Please design the front corner upright of a welded machine cabinet that weighs about 540 kg. We need 240 a year.

It stands on a welded foot plate and ends under the deck, 585 mm higher. On an uneven floor two uprights carry everything, through feet 63 mm from the cabinet's side and 45 from its front. Rails of 50 mm square tube butt against it, centred 52 and 560 mm above its foot. The front rails' centreline is 52 mm behind the upright's front face. The edge of a turning door keeps you within 75.6 mm of the cabinet's side.

A ledge bolts to the front face with two M6 screws, 522.5 and 566.5 mm above the foot and 37.5 mm from the cabinet's side. Someone leaning on the ledge can put 68 N m into the upright and 1.0 kN of pull into the upper screw. Indoor air.

Half the machine is 2.65 kN. A 75 × 75 × 3 mm square tube has 841 mm² of section with its rounded corners, so it sees 3 MPa. The foot stands 25.5 and 7.5 mm off the tube's axis, which adds about 5 MPa, and the ledge's 68 N m adds about 4. Strength does not set the size. The rails do: 75 mm gives the front rail a flat face for 42 of its 50 mm to weld against, and still stays inside the 75.6 mm that the turning door leaves. The rail's rear wall lies over the upright's 6 mm rounded corner, so the weld runs along the rail's front, top and bottom. EN 10219 lets the tube measure up to 75.75 mm, which would foul the door: gauge it before sawing and use none over 75.3 mm, which leaves room for the coat.

The tube is S235, sawn to 584.95 mm and coated after welding with the frame. Square ends are all that the foot plate and deck ask for.

Three millimetres of wall would give a tapped M6 only three turns of thread. So the front wall gets two 9.1 mm holes for M6 rivet nuts, on the face's centreline at the two given heights. They go through that wall only, and the other three faces stay whole for the rails.

The model, in FreeCAD:

```python
"""Front post. The origin is on the tube's axis, at its foot; the front face looks toward -y."""

import FreeCAD as App
import Part
from FreeCAD import Vector

SHEET = 1.52
SLAB = 9.53
RIVET = {4: (6.1, 4, 10), 5: (7.1, 4, 11), 6: (9.1, 4.5, 13.5)}  # flush rivet nuts, as set: hole, collar, length
BACK = Vector(0, 1, 0)
BED_Z = 750
GRANITE_H = 100
PAD_H = 8
DECK_Z = BED_Z - GRANITE_H - PAD_H
FRAME_Z = DECK_Z - SHEET
POST, POST_Z = 75, 46
TUBE_WALL = 3
APRON_BOLT_Z = (578, 622)


def pad(w, h, r, amount):
    """Rounded rectangle, extruded."""
    block = Part.makeBox(w, h, amount, Vector(-w / 2, -h / 2, 0))
    corners = [e for e in block.Edges if e.BoundBox.ZLength > amount / 2]
    return block.makeFillet(r, corners)


def holes(shape, d, places, way, depth):
    return shape.cut([Part.makeCylinder(d / 2, depth, p, way) for p in places])


def tube(side, wall, length):
    """EN 10219 square hollow section."""
    outside = pad(side, side, 2 * wall, length)
    inside = pad(side - 2 * wall, side - 2 * wall, wall, length)
    return outside.cut(inside)


def make_rear_post():
    return tube(POST, TUBE_WALL, FRAME_Z - POST_Z - SLAB)


post = make_rear_post()
post = holes(post, RIVET[6][0], [Vector(0, -POST / 2, z - POST_Z - SLAB) for z in APRON_BOLT_Z], BACK, TUBE_WALL)

result = post
Part.show(result)
```
